- Rub rail on the side of a robot drill's frame. It takes the scrapes when the drill is laid on its side or brushes a wall.
- Mates with the frame's flat side, 198 mm long and 39 mm high.
- The frame has two M4 threads there, 8 mm deep and 90 mm apart on a line along its length.
- The coupling beside it stands 8 mm further out than the frame's side; the rail should not pass it by more than 2 mm.
- Load: the drill with its bit, 10.6 kg, set down by hand.
- Worn rails are replaced on site, and nothing on them may catch a sleeve or cable.
- 20 a year, two to a drill.

A rail that only takes scrapes needs no machined shape. I saw it from round-edged 14 × 8 mm flat bar in 6061. The stock's 2.5 mm edge radius keeps its long edges from catching on things. Ends that are only sawn square stand 8 mm out from the frame with sharp edges, and can catch a sleeve or cable. So both ends are filed to a 4 mm × 45° bevel at the outer face, which leaves them 4 mm high, and their edges are rounded to 1 mm. That keeps 1.6 mm of flat rim beside the counterbores; a 5 mm bevel leaves only 0.6 mm.

At 8 mm thick it comes level with the coupling, so the two share the contact when the drill brushes a wall. The frame backs it along its whole length, so 10.6 kg doesn't bend it.

The length is 110 mm, which puts 10 mm of bar beyond each of the two screws. Their holes are 4.5 mm, with 8 mm counterbores 2.5 mm deep. An M4 button head is 2.2 mm high, so it stays just below the surface and isn't scraped. That leaves 5.5 mm of bar under the head, and an M4 × 12 then has 6.5 mm in the frame's thread.

The model, in FreeCAD:

```python
"""Side rail."""

import FreeCAD as App
import Part
from FreeCAD import Vector

RAIL_X, RAIL_SECTION = (-118, -8), (8, 14)
RAIL_BOLTS = [RAIL_X[0] + 10, RAIL_X[1] - 10]
SCREW_D, HEAD_D, HEAD_DEPTH = 4.5, 8, 2.5
BAR_CORNER = 2.5
END_BEVEL, END_ROUND = 4, 1  # they keep the sawn ends from catching a sleeve or cable

half, high = (RAIL_X[1] - RAIL_X[0]) / 2, RAIL_SECTION[0]
width = RAIL_SECTION[1]

# bar with rounded long edges
rail = Part.makeBox(2 * half, width, high, Vector(-half, -width / 2, 0))
rail = rail.makeFillet(BAR_CORNER, [e for e in rail.Edges if abs(e.CenterOfMass.x) < half / 2])

# bevelled ends
corners = [
    (-half, 0),
    (half, 0),
    (half, high - END_BEVEL),
    (half - END_BEVEL, high),
    (-half + END_BEVEL, high),
    (-half, high - END_BEVEL),
]
points = [Vector(x, -width, z) for x, z in corners]
side = Part.Face(Part.makePolygon(points + points[:1]))
rail = rail.common(side.extrude(Vector(0, 2 * width, 0)))

rail = rail.makeFillet(END_ROUND, [e for e in rail.Edges if abs(e.CenterOfMass.x) > half / 2])  # all but the long edges

# frame screws
for bolt in RAIL_BOLTS:
    x = bolt - sum(RAIL_X) / 2
    rail = rail.cut(Part.makeCylinder(SCREW_D / 2, high + 2, Vector(x, 0, -1)))
    rail = rail.cut(Part.makeCylinder(HEAD_D / 2, HEAD_DEPTH + 1, Vector(x, 0, high - HEAD_DEPTH)))

result = rail
Part.show(result)
```
